A camera reads codes through a glass window, lit by a ring of LEDs round its lens. The LEDs mirror in the glass and blind it. The lens already has a linear polarising filter in a turning mount. Design the matching part over the LEDs. The datum is the lens's axis, at the top of the black frame that surrounds the LEDs.

- Frame: its opening is 54 mm across; the part lies on it.
- Fixing: four M4 screws at the corners of a 48 mm square.
- The filter's barrel, 28 mm across, stands in the middle and ends 3.4 mm above the datum.
- Camera and light are lifted out together through a gap 65 mm wide.
- Indoor use, no load; 1,000 a year.

Light that mirrors in the glass keeps its polarisation, while light scattered by a printed label loses it. So the LEDs get a linear polariser too, and the lens's filter is turned until the two are crossed.

I laser-cut it from polariser film laminated on 3 mm acrylic, which stays flat under four screws where bare film would buckle. The polarising axis runs parallel to one edge. A square pane can also go in a quarter turn round, and the filter's turning mount makes up for that.

The outline is 60 x 60 mm with 5 mm corners. It covers the 54 mm opening and passes the 65 mm gap. The middle hole is 29 mm, 0.5 mm clear of the barrel all round. At 3 mm thick the pane ends 0.4 mm below the barrel's rim, so light that leaks from the hole's edge meets the barrel and not the lens. The screw holes are 4.5 mm.

CAD program (build123d, mm):

```python
"""Ring polariser. The barrel of the lens's filter reaches through it."""

from build123d import *

RING_BOLTS = 48
LENS_D = 28
POLARISER = (60, 60, 5)
POLARISER_T = 3
PASS = {3: 3.4, 4: 4.5, 5: 5.5, 6: 6.6, 8: 9, 10: 11}  # clearance holes, ISO 273


def corners_of(x, y):
    return [(sx * x / 2, sy * y / 2) for sx in (-1, 1) for sy in (-1, 1)]


def holes(d, spots):
    """Cuts round holes in the sketch that is being drawn."""
    with Locations(list(spots)):
        Circle(d / 2, mode=Mode.SUBTRACT)


hole = LENS_D + 1

with BuildPart() as pane:
    with BuildSketch():
        RectangleRounded(*POLARISER)
        holes(hole, [(0, 0)])
        holes(PASS[4], corners_of(RING_BOLTS, RING_BOLTS))
    extrude(amount=POLARISER_T)

result = pane.part
```
